Three motor driver boards of a rehabilitation machine sit in small cases that are strapped on top of its 32 mm handrail, and this is the lower half of such a case. The board measures 45 x 84 x 1.6 mm, has four 3.2 mm holes at 37 x 76 mm, and needs 4 mm free below it for soldered pins. Its underside lies 7 mm above the rail, level with the rim of a cover 50 x 90 mm outside with 2 mm walls. Four 2.9 mm tapping screws, with heads 5.5 mm wide and 2.4 mm high, come from below through the board into the cover. Patients' hands may touch the case. Thirty a year.

Thirty a year don't repay a mould, so the base is printed in ASA, which is tough and insulates. It is a tray of 50 x 90 mm, 7 mm high, with a 2 mm floor and walls that meet the cover's. That leaves 5 mm under the board for the pins.

Four corner pillars carry the board and merge with the walls, so they don't break off when the screws are tightened. The screw heads sit in counterbores 6.2 mm wide and 2.6 mm deep, 0.2 mm inside the flat floor's underside, so that hands don't catch on them. The round rail touches the floor only along its middle, well away from the heads. The tray is printed on that floor, with supports only in the counterbores.

CAD program (OpenSCAD, mm):

```openscad
// Driver base.

$fn = 96;

driver_size = [50, 90, 35];
board_z = 7;
board_holes = [for (x = [-18.5, 18.5], y = [-38, 38]) [x, y]];
case_wall = 2;
eps = 0.01;

module rounded_square(width, height, r) {
    offset(r = r)
        square([width - 2 * r, height - 2 * r], center = true);
}

// Board support around a hole, reaching into the case walls
module pad(x, y) {
    translate([0, 0, case_wall - eps])
        linear_extrude(board_z - case_wall + eps)
            polygon([
                [0.8 * x, 0.9 * y],
                [1.25 * x, 0.9 * y],
                [1.25 * x, 1.14 * y],
                [0.8 * x, 1.14 * y]
            ]);
}

// Screw hole with a recess for the head, from below
module screw_hole() {
    translate([0, 0, -eps]) {
        cylinder(d = 6.2, h = 2.6 + eps);
        cylinder(d = 3.2, h = board_z + 2 * eps);
    }
}

module base() {
    width = driver_size[0];
    length = driver_size[1];

    difference() {
        union() {
            difference() {
                linear_extrude(board_z)
                    rounded_square(width, length, 3);
                translate([0, 0, case_wall])
                    linear_extrude(board_z - case_wall + eps)
                        rounded_square(width - 2 * case_wall, length - 2 * case_wall, 1);
            }
            for (p = board_holes)
                pad(p[0], p[1]);
        }
        for (p = board_holes)
            translate(p)
                screw_hole();
    }
}

base();
```
